The housing of a 150 W permanent-magnet motor on an outdoor actuator has to carry the field from pole to pole, join the motor's two ends and keep water out to IP67. Measured from its front end, the end cap's 59 mm spigot enters 9.5 mm; the rear end, at 116 mm, stands in a 62 mm bore 6.5 mm deep, where a 2 mm pin at 29.3 mm radius sets the magnets square to the brushes. Two glued magnets of 55.9 mm outside diameter lie between, brush gear 56 mm across reaches 22 mm in from the rear, and a neighbouring tube allows 34 mm of radius; 5,000 a year.

The wall is part of the magnetic circuit, so it must be steel. S235 tube, 63 mm outside and 56 mm inside, gives 3.5 mm. The flux in it is estimated at 1.4 to 1.7 T, still to be tested. The outside leaves 2.5 mm to the neighbouring tube.

Drawn tube needs only its ends worked. The front is bored to 59 mm for the cap. The rear is turned to 61.95 mm as a register, with an O-ring groove. Inside, the rear 23 mm are bored to 57 mm to clear the brush gear. That leaves 1.35 mm of steel under the groove.

A notch 2.5 mm wide and 1.6 mm deep in the rear edge fits over the pin. The O-ring groove begins 2.2 mm from that edge, so 0.6 mm of steel stands between notch and groove, the thinnest place. The magnets are glued in on a mandrel keyed to the same notch. Paint protects the outside.

CAD program (FreeCAD, mm):

```python
"""Motor can."""

import FreeCAD as App
import Part
from FreeCAD import Vector

ORING_GROOVE_W = 2
ORING_GROOVE_DEPTH = 1.15
X_FRONT = -52
CAN_D, X_CAN_FRONT = 63, -168
CAN_L = X_FRONT - X_CAN_FRONT
CAN_BORE = 56
CAN_REGISTER = 62
CAN_REGISTER_L = 6.5
CAN_RECESS_D, CAN_RECESS_L = 57, 23  # room for the brush holder
END_SPIGOT_D = 59
END_SPIGOT_L = 9.5
CAN_PIN_AT = (0, 29.3)
CAN_NOTCH_W = 2.5
CAN_NOTCH_DEPTH = 1.6


def section(points):
    """Half the section of a round piece, from (diameter, z) corners."""
    corners = [Vector(d / 2, 0, z) for d, z in points]
    return Part.Face(Part.makePolygon(corners + corners[:1]))


def revolved(points):
    return section(points).revolve(Vector(0, 0, 0), Vector(0, 0, 1), 360)


def groove(d, start, end, outside=80):
    return revolved([(d, start), (outside, start), (outside, end), (d, end)])


CAN_GROOVE = (CAN_REGISTER - 2 * ORING_GROOVE_DEPTH, CAN_L - 4.2, CAN_L - 4.2 + ORING_GROOVE_W)
CAN_FOOT = [(CAN_REGISTER - 1, CAN_L), (CAN_REGISTER - 0.05, CAN_L - 0.8), (CAN_REGISTER - 0.05, CAN_L - CAN_REGISTER_L - 0.1), (CAN_D, CAN_L - CAN_REGISTER_L - 0.1)]
CAN_MOUTH = [(END_SPIGOT_D + 0.8, 0), (END_SPIGOT_D, 1), (END_SPIGOT_D, END_SPIGOT_L + 0.5), (CAN_BORE, END_SPIGOT_L + 1.5)]
CAN_RECESS = [(CAN_RECESS_D, CAN_L), (CAN_RECESS_D, CAN_L - CAN_RECESS_L), (CAN_BORE, CAN_L - CAN_RECESS_L - 1)]

can = revolved([*CAN_RECESS[::-1], *CAN_FOOT, (CAN_D, 0.4), (CAN_D - 0.8, 0), *CAN_MOUTH])
can = can.cut(groove(*CAN_GROOVE))
x, y = CAN_PIN_AT
notch = Part.makeBox(CAN_NOTCH_W, 8, CAN_NOTCH_DEPTH, Vector(x - CAN_NOTCH_W / 2, y - 4, CAN_L - CAN_NOTCH_DEPTH))
can = can.cut(notch)

result = can
Part.show(result)
```
